This is the hinged upper housing of a split current transformer. It carries the upper core half and presses it on the lower one. Take the middle of the split plane as datum, with x across the cable, y along it and z up.

The core is a U 60 wide, 25 deep and 43.5 high, 6.9 thick, with its poles at z=0 when shut. It must stay in the open head, centre itself and be pressed down by at least 5 N after 1.25 mm of play, swelling, warming and tolerances in the housing. The hinge axis is x=37, z=0. The base's knuckles fill y=±15.5 to ±20.5, and 1.5 mm pins reach in to y=±10.5. The base's catch is 10.6 wide, with its flat underside at z=-13 and its tip at x=-35.7. A 44 mm cable lies centred at z=9. Clamps slide past at y=±34.4. The fitter opens it by hand. Indoors, up to 50 °C; 20,000 a year.

One PA6 V0 moulding does the pressing as well as the covering, so no separate spring is needed. The roof over the core is a strap 2 mm thick and about 19 mm wide. A rib under its dip is moulded 2.5 mm into the core's space, so 1.25 mm of bend remains after the losses.

Lips reach 0.8 mm under the core on each side, 2 mm below its shut position. They hold it when the head is open and let go when the poles meet. Two sprung fingers, moulded 0.3 mm into the core's sides, centre it.

The arch is 46.6 mm wide at the split, so the far side swings round the cable. A long middle knuckle, 4 mm across, turns on the pins, and the floors of its bores stop them. The latch tab is 1.6 mm thick with a 12 mm opening, and its bevelled end takes a finger nail. Slides behind the fingers and two pins for the bores complete the mould.

The part in CadQuery (millimetres):

```python
"""Head."""

from math import hypot, radians, tan
import cadquery as cq

HALF_W, HALF_D, WALL, BEVEL, EDGE_R = 34.4, 34, 2, 3, 0.6
DRAFT = 1
RIB_DRAFT = 0.6
PLAY = 0.2
GAP = 0.3
REACH = 60  # from the middle to well outside
HOOD_W, HOOD_D, HOOD_H, HOOD_KNEE, HOOD_EAVE = 33, 31.2, 45.3, 38.7, (27.4, 44.4)
BOSS_KNEE, BOSS_H = 6, 39.7
ARCH_W, ARCH_DRAFT = 23.3, 3.5
ARCH_H, ARCH_R = 34, 14
CORE_IN, CORE_W, CORE_TOP = 23.1, 25, 43.5
CORE_BUILD = 6.9  # burden and leakage flux make 1.2 T in the top yoke at the rated current and 1.4 T at 120 %
CORE_OUT = CORE_IN + CORE_BUILD
SLOT_Z, SLOT_OUT, STRAP_W, STRAP_PEAK, STRAP_R = 20.4, CORE_W / 2 + PLAY, 19.4, 50.8, 14.5
DIP_Z, DIP_R = 42.8, 50
PRESSER_L, PRESSER_DRAFT = 16, 10  # a rib under the dip bears on the middle of the core
STRAP_BITE = 2.5  # the dip and its rib are drawn as moulded, so far into the upper core; fitted, they press the poles together
FINGER_SLOT_W, FINGER_SLOT_X, FINGER_W, FINGER_TIP, FINGER_T = 6.8, 26.5, 4.2, (34, 38.3), 1.7
NOSE_Z, NOSE_ROOT, NOSE_BITE = 32.5, 27.5, 0.3  # each finger's nose is drawn as moulded, so far into the core's side
RIB_T, RIB_R = 1.2, 8
LIP_L, LIP_H, LIP, LIP_LAND, FLOAT = 10, 3, 0.8, 0.5, 2  # lips keep the upper core in the open head
LIP_Z = CORE_TOP - CORE_BUILD - FLOAT
HINGE_X, KNUCKLE_D, BEAD_L, KNUCKLE_L = 37, 4, 41, 5
LEDGE_L, LEDGE_H, LEDGE_SLOPE, LEDGE_LEAN = 53, 2.8, 27, 8
HINGE_PIN_D, HINGE_PIN_L = 1.5, 10  # the head turns on the smooth half
KNUCKLE_Y = (BEAD_L - KNUCKLE_L) / 2
TAB_X, TAB_W, TAB_T, TAB_TOP, TAB_END, TAB_EYE, TAB_LEAD = HALF_W + 0.5, 30, 1.6, 12, -19, 12, 0.7
CATCH_Z = -13
EYE_Z = CATCH_Z - GAP
SIDES = (1, -1)


def lean(height, angle=DRAFT):
    return height * tan(radians(angle))


def outline(points):
    """The corners of a symmetric polygon through the points of its right half, from the last on the left to the last on the right."""
    left = [(-x, y) for x, y in points if x]
    return left[::-1] + list(points)


def wedge(width, bottom, top=REACH, angle=RIB_DRAFT):
    """A drafted section that is so wide at its bottom and opens upward by the angle."""
    return outline([(width / 2, bottom), (width / 2 + lean(top - bottom, angle), top)])


def prism(section, plane, length=2 * REACH):
    """Extrudes a polygon evenly to both sides of a plane."""
    return cq.Workplane(plane).polyline(section).close().extrude(length / 2, both=True)


def bevelled_body(points, crown, depth, inset):
    """An outline closed by an arc through the crown, drawn out between drafted front and back faces with bevelled edges."""
    corners = outline(points)
    face = cq.Workplane("XZ").polyline(corners).threePointArc((0, crown), corners[0]).close()
    if inset:
        face = face.offset2D(-inset, "intersection")
    side = outline([(depth - inset - lean(z), z) for z in (-REACH, REACH)])
    return (
        face.extrude(REACH, both=True)
        .intersect(prism(side, "YZ"))
        .faces("<Y or >Y")
        .edges()
        .chamfer(BEVEL - inset / 2)
    )


def hood(inset=0):
    """The head's outer body, or with an inset its room: a box on a round boss."""
    box = [*[(HOOD_W - lean(z), z) for z in (-10, HOOD_KNEE)], HOOD_EAVE]
    boss = [(HALF_W - lean(z), z) for z in (-12, BOSS_KNEE)]
    return bevelled_body(box, HOOD_H, HOOD_D, inset).union(bevelled_body(boss, BOSS_H, HALF_D, inset))


def arch(radius=ARCH_R):
    foot, top = [(ARCH_W - lean(z, ARCH_DRAFT), z) for z in (-ARCH_H, ARCH_H)]
    return prism(outline([foot, top]), "XZ").edges("|Y and >Z").fillet(radius)


def strap(inset=0):
    peak, dip = (HOOD_W - lean(STRAP_PEAK), STRAP_PEAK), (0, DIP_Z)
    face = cq.Workplane("XZ").polyline(outline([(HOOD_W, 0), peak, dip])).close()
    if inset:
        face = face.offset2D(-inset, "intersection")
    return (
        face.extrude(REACH, both=True)
        .edges("|Y and >Z")
        .fillet(STRAP_R - inset)
        .edges("|Y")
        .edges(cq.selectors.NearestToPointSelector((0, 0, DIP_Z - inset)))
        .fillet(DIP_R + inset)
    )


def finger():
    """From the nose down to the root, up the back and over the tip."""
    root, (x, z) = HOOD_W - lean(SLOT_Z), FINGER_TIP
    return [(CORE_OUT - NOSE_BITE, NOSE_Z), (root - WALL - lean(NOSE_ROOT - SLOT_Z), NOSE_ROOT), (root - WALL, SLOT_Z),
            (root, SLOT_Z), (x, z - FINGER_T), (x - EDGE_R, z), (x - FINGER_T, z)]


def ledge_section(grow=0):
    """The ledge's outer face, or with all its sides moved out the section nearer the wall."""
    slant, height = PLAY / LEDGE_H, LEDGE_H + grow
    middle = LEDGE_L / 2 + PLAY + grow * hypot(1, slant)
    return outline([(middle - slant * abs(z), z) for z in (-height, 0, height)])


def ledge():
    """The hinge ledges of head and base in one; their outer faces lean back, so the open head lies on the base's side and can't prise the hinge."""
    bar = (
        cq.Workplane("YZ", origin=(HINGE_X, 0, 0))
        .polyline(ledge_section())
        .close()
        .workplane(offset=-BEVEL)
        .polyline(ledge_section(lean(BEVEL, LEDGE_SLOPE)))
        .close()
        .loft(ruled=True)
    )
    return bar.intersect(prism(outline([(HINGE_X - lean(abs(z), LEDGE_LEAN), z) for z in (-REACH, 0, REACH)]), "XZ"))


def on_hinge(diameter, length, y=0):
    return cq.Workplane("XZ", origin=(HINGE_X, y, 0)).circle(diameter / 2).extrude(length / 2, both=True)


def pin_way(side):
    """The drafted bore that a hinge pin turns in; its floor stops the pin, and it runs out as a groove in the ledges."""
    r = (HINGE_PIN_D + PLAY) / 2
    floor = cq.Vector(HINGE_X, side * (BEAD_L / 2 - HINGE_PIN_L - PLAY), 0)
    return cq.Workplane(obj=cq.Solid.makeCone(r, r + lean(REACH, RIB_DRAFT), REACH, floor, cq.Vector(0, side, 0)))


def latch_tab():
    """Two arms and a bar that springs in under the catch; a finger nail gets behind its bevelled end."""
    root, out, thin = WALL / 2 - HALF_W, -TAB_X - TAB_T, lean(-TAB_END, RIB_DRAFT)
    tab = prism([(root, TAB_TOP), (out + thin, TAB_TOP - 2 * WALL), (out, 0), (out + thin, TAB_END), (-TAB_X - TAB_LEAD, TAB_END),
                 (-TAB_X - thin / 2, TAB_END + BEVEL), (thin / 2 - TAB_X, 0), (root, 0)], "XZ")
    return (
        tab.intersect(prism(outline([(TAB_W / 2 - 1, TAB_END), (TAB_W / 2, 0), (TAB_W / 2 - 1, TAB_TOP)]), "YZ"))
        .cut(prism(wedge(TAB_EYE, EYE_Z), "YZ"))
    )


channel = outline([(SLOT_OUT + lean(abs(z - SLOT_Z), RIB_DRAFT), z) for z in (0, SLOT_Z, REACH)])
rib_y, lip_y = SLOT_OUT + RIB_T, CORE_W / 2 - LIP

# two ribs flank the core
ribs = (
    prism(wedge(2 * rib_y, 0), "YZ")
    .cut(prism(channel, "YZ"))
    .cut(arch(RIB_R))
    .intersect(hood(WALL / 2))
)

# the spring strap, slotted on each side for a finger
spring = strap().cut(strap(WALL)).intersect(prism(wedge(STRAP_W, SLOT_Z, angle=-RIB_DRAFT), "YZ"))
for s in SIDES:
    slot = prism(wedge(FINGER_SLOT_W, SLOT_Z), "YZ", 2 * (HALF_W - FINGER_SLOT_X))
    spring = spring.cut(slot.translate((s * HALF_W, 0, 0)))
spring = spring.union(prism(wedge(RIB_T, CORE_TOP - STRAP_BITE, DIP_Z, PRESSER_DRAFT), "XZ", PRESSER_L))

fingers = (
    prism(finger(), "XZ")
    .intersect(prism(wedge(FINGER_W, SLOT_Z, angle=-RIB_DRAFT), "YZ"))
    .mirror("YZ", union=True)
)

lip = [(rib_y, LIP_Z - LIP_H), (rib_y, LIP_Z), (lip_y, LIP_Z), (lip_y, LIP_Z - LIP_LAND), (SLOT_OUT + PLAY, LIP_Z - LIP_H)]
lips = prism(lip, "YZ", LIP_L).mirror("XZ", union=True)

head = (
    hood()
    .union(ledge())
    .cut(hood(WALL))
    .intersect(cq.Workplane("XY").box(2 * REACH, 2 * REACH, REACH, centered=(True, True, False)))
    .cut(arch())
    .union(ribs)
    .cut(prism(wedge(2 * SLOT_OUT, SLOT_Z), "YZ"))
    .union(spring)
    .union(fingers)
    .union(lips)
    .union(latch_tab())
)
for s in SIDES:
    head = head.cut(on_hinge(KNUCKLE_D + 2 * PLAY, KNUCKLE_L + 2 * PLAY, s * KNUCKLE_Y))
head = head.union(on_hinge(KNUCKLE_D, BEAD_L - 2 * (KNUCKLE_L + PLAY)))
for s in SIDES:
    head = head.cut(pin_way(s))

result = head
```
